- Three motor leads pass from a winding down into the pod below, through a slot in two aluminium walls. This part keeps them from chafing.
- Slot: 16 x 8 mm with round ends, in line through a 4 mm pod roof and a 3 mm motor floor on top of it.
- Leads: 3 mm thick, side by side, 4 mm apart, up to 38 A each.
- The winding starts 4.5 mm above the motor's floor.
- It goes in from below, after the motor is screwed on, and must not be shaken out upward or downward.
- Constant vibration, some water.
- 240 a year.

Vibration would saw the leads' insulation on the slot's edges, so both walls need a continuous lining that also insulates. Printed PA12 does this with a 1 mm wall and no tool.

The sleeve is 15.4 x 7.4 mm outside, 0.3 mm smaller than the slot on each side, which takes up the print's scatter and leaves room for glue. Inside it is 13.4 x 5.4 mm; the three leads span 11 mm. It is 8 mm tall, so it passes both walls, 7 mm together, and stands 1 mm above the motor's floor. That covers the upper edge and stays 3.5 mm below the winding.

A flange, 1.5 mm thick, laps 1.5 mm past the slot and bears on the pod's ceiling. It stops the guide from going up through the slot, and gives the glue a face that keeps it from dropping.

The leads turn aside in the pod just below the guide, so with square inner rims they would rub on a sharp edge of the guide itself. Both inner rims are therefore rounded, with a radius of 1 mm at the flange and 0.5 mm at the top, where the wall is only 1 mm and keeps 0.5 mm of flat edge.

The part in CadQuery (millimetres):

```python
"""Lead guide. Lines the slot through pod and motor base, so that the phase leads don't chafe."""

import cadquery as cq

PRINT_GAP = 0.3
POD_ROOF = 4
PHASE_SLOT_W = 8
PHASE_SLOT_L = 16
GUIDE_WALL = 1
GUIDE_LIP = 1.5
RIM_BELOW, RIM_ABOVE = 1, 0.5  # radii of the inner rims, over which the leads bend
DISH_FLOOR = 3


def slot(grow):
    return cq.Workplane("XY").slot2D(PHASE_SLOT_L + 2 * grow, PHASE_SLOT_W + 2 * grow, 90)


guide = (
    slot(-PRINT_GAP).extrude(POD_ROOF + DISH_FLOOR + 1)
    .union(slot(GUIDE_LIP).extrude(-GUIDE_LIP))
    .cut(slot(-PRINT_GAP - GUIDE_WALL).extrude(10, both=True))
)
for end, radius in (("<Z", RIM_BELOW), (">Z", RIM_ABOVE)):
    rim = guide.faces(end).val().innerWires()[0]
    guide = guide.newObject(rim.Edges()).fillet(radius)

result = guide
```
